Splash water and dust must not enter a robot's foot past its floor plate. The seal lies on that plate, whose edge has a radius of 102.4 mm about the datum and runs by 45.8 mm radii into sides at y = ±67.6 that end at x = 131.6; notches of 13.8 mm radius are centred at (-65, ±81). Its end corners and the notches' mouths are rounded to 8 mm. The foot's ledge covers the outer 5.7 mm of the plate, and widens to 16 mm pads round M4 screws at (-94, 0), (10, ±94) and (108, ±60). Spacers 8 mm across on those screws hold the gap at 2 mm. The plate comes off for service, and 400 seals are needed a year.

Because the spacers fix the gap, the seal only has to fill it. I use closed-cell EPDM foam, 3 mm thick, which is squeezed by a third to 2 mm. It takes up the unevenness of ledge and sheet without bending the plate, and closed cells don't soak up water.

The band follows the plate's edge and is 5.7 mm wide. The screws stand at its inner side, so a plain band would leave their holes open to the inside. I add a ring round each 8 mm hole, 3.3 mm wide, so foam passes on both sides of every screw and no water gets in along the thread.

A steel-rule die cuts the whole closed shape in one stroke, with no joints to leak. An adhesive back keeps it on the plate when that is taken off.

CAD program (FreeCAD, mm):

```python
"""Plate gasket. It passes on both sides of each screw"""

import math
import FreeCAD as App
import Part
from FreeCAD import Vector

SKIN = 138
FLARE_TOP = 182
FLARE_RADIUS = 400
BOX_END, BOX_HEIGHT, BOX_HALF, BOX_CORNER, BOX_BLEND, BOX_DRAFT = 148, 70, 71, 8, 40, 2
RAIL_HEIGHT = 10
BOLTS = [(x, side * y) for x, y in ((-65, 81), (84, 93)) for side in (1, -1)]
SPOT_FACE = 16
FOOT_WALL = 5
END_WALL = 18
FOAM = 3
SPACER = 8
PLATE_PLAY = 0.8
LEDGE = 6.5
PLATE_SCREWS = [(-94, 0), (10, 94), (10, -94), (108, 60), (108, -60)]


def flare(z):
    """Radius of the base at that height: an arc, which ends in a skirt as high as the rails."""
    return SKIN / 2 + FLARE_RADIUS - math.sqrt(FLARE_RADIUS ** 2 - (FLARE_TOP - max(z, RAIL_HEIGHT)) ** 2) + max(RAIL_HEIGHT - z, 0) * math.tan(math.radians(BOX_DRAFT))


def arc(centre, start, end):
    """The shorter arc about a centre, from start to end."""
    middle = (start - centre) + (end - centre)
    middle = centre + middle * ((start - centre).Length / middle.Length)
    return Part.Arc(start, middle, end).toShape()


def plate_recess(inset=0.0):
    """Plan of the recess for the bottom plate, or of a line so far inside it, on z = 0."""
    wall, end_wall = FOOT_WALL + inset, END_WALL + inset
    lean = BOX_HEIGHT * math.tan(math.radians(BOX_DRAFT))
    r, half, end, blend = flare(0) - wall, BOX_HALF + lean - wall, BOX_END + lean - end_wall, BOX_BLEND + wall
    origin = Vector(0, 0, 0)
    centre = Vector(math.sqrt((r + blend) ** 2 - (half + blend) ** 2), half + blend, 0)
    leave = centre * (r / centre.Length)
    box_start = Vector(centre.x, half, 0)
    box_stop = Vector(end - BOX_CORNER, half, 0)
    box_corner = Vector(end - BOX_CORNER, half - BOX_CORNER, 0)
    box_end = Vector(end, half - BOX_CORNER, 0)

    # Notch around the bolt, with a rounded corner on each side
    bolt = Vector(BOLTS[0][0], BOLTS[0][1], 0)
    notch = SPOT_FACE / 2 + FOOT_WALL + inset
    reach, d = r - BOX_CORNER, bolt.Length
    spread = math.acos((d ** 2 + reach ** 2 - (notch + BOX_CORNER) ** 2) / (2 * d * reach))
    bolt_angle = math.atan2(bolt.y, bolt.x)
    corners = [Vector(reach * math.cos(a), reach * math.sin(a), 0) for a in (bolt_angle - spread, bolt_angle + spread)]
    on_flare = [c * (r / reach) for c in corners]
    on_notch = [bolt + (c - bolt) * (notch / (notch + BOX_CORNER)) for c in corners]

    def side_edges(side):
        """One side of the outline, from the box end to the back."""
        def at(p):
            return Vector(p.x, side * p.y, 0)

        return [
            arc(at(box_corner), at(box_end), at(box_stop)),
            Part.LineSegment(at(box_stop), at(box_start)).toShape(),
            arc(at(centre), at(box_start), at(leave)),
            arc(origin, at(leave), at(on_flare[0])),
            arc(at(corners[0]), at(on_flare[0]), at(on_notch[0])),
            arc(at(bolt), at(on_notch[0]), at(on_notch[1])),
            arc(at(corners[1]), at(on_notch[1]), at(on_flare[1])),
        ]

    back = on_flare[1]
    edges = [Part.LineSegment(Vector(end, BOX_CORNER - half, 0), box_end).toShape()]
    edges += side_edges(1)
    edges.append(arc(origin, back, Vector(back.x, -back.y, 0)))
    edges += reversed(side_edges(-1))
    return Part.Face(Part.Wire(edges))


up = Vector(0, 0, FOAM)
gasket = plate_recess(PLATE_PLAY).extrude(up).cut(plate_recess(LEDGE).extrude(up))
rings = [Part.makeCylinder(SPACER / 2 + 3.3, FOAM, Vector(x, y, 0)) for x, y in PLATE_SCREWS]
gasket = gasket.multiFuse(rings).removeSplitter()
for x, y in PLATE_SCREWS:
    gasket = gasket.cut(Part.makeCylinder(SPACER / 2, FOAM + 2, Vector(x, y, -1)))

result = gasket.removeSplitter()
Part.show(result)
```
